- Gives a place to remove metal when a 60,000 rpm motor rotor is balanced; one ring sits at each end of the magnet.
- Shaft seat: 6.02 mm, tolerance h5, steel. The ring must stay tight by friction alone, with the rotor up to 100 °C.
- Beside it: a two-pole magnet in a sleeve 11 mm across. The ring must not carry its flux.
- The finished rotor is drawn through a 12 mm stator bore.
- Axial room: 4 mm between a shaft shoulder and the front of the magnet, 8.3 mm between the magnet and the rear bearing.
- 600 a year, two per spindle.

Brass C360 is dense, non-magnetic and quick to turn, with bore and outside in one chucking.

The grip has to survive heat and speed. A 6 mm H6 bore on the 6.02 h5 seat is 0.006 to 0.02 tight. At 100 °C brass outgrows steel by 0.0000085 x 80 x 6 = 0.004 mm, and spinning opens the bore by less than 0.001. Fitting also flattens the peaks of a bore turned to Ra 0.8 and a seat ground to Ra 0.4, about 4 and 2 µm high, which costs some 0.8 x (0.004 + 0.002) = 0.005 mm. Together that is 0.01, so the loosest pair, only 0.006 tight, would lose its grip when hot. Rings and seats must therefore be measured and paired to be at least 0.012 tight, which leaves 0.002 at 100 °C and full speed.

For fitting, 250 °C opens the bore by 0.028 mm, enough to drop it over the tightest seat. A ring that goes on after the magnet is bonded can be pressed instead, which spares the adhesive.

The outside is 11 mm, level with the magnet's sleeve, so it passes the stator with 0.5 to spare all round and puts the metal as far out as it can be. At 4 mm long it fills the front gap, and the same ring serves behind.

CAD program (OpenSCAD, mm):

```openscad
// Balance ring.

$fn = 96;

RING_BORE = 6;
ROTOR_D = 11;
RING_L = 4;
OUTER_EDGE = 0.1;
BORE_EDGE = 0.3;

// Half section of the ring; outside edges are broken.
module ring_profile() {
    ro = ROTOR_D / 2;
    ri = RING_BORE / 2;
    polygon([
        [ri + BORE_EDGE, 0],
        [ro - OUTER_EDGE, 0],
        [ro, OUTER_EDGE],
        [ro, RING_L - OUTER_EDGE],
        [ro - OUTER_EDGE, RING_L],
        [ri + BORE_EDGE, RING_L],
        [ri, RING_L - BORE_EDGE],
        [ri, BORE_EDGE]
    ]);
}

rotate_extrude() ring_profile();
```
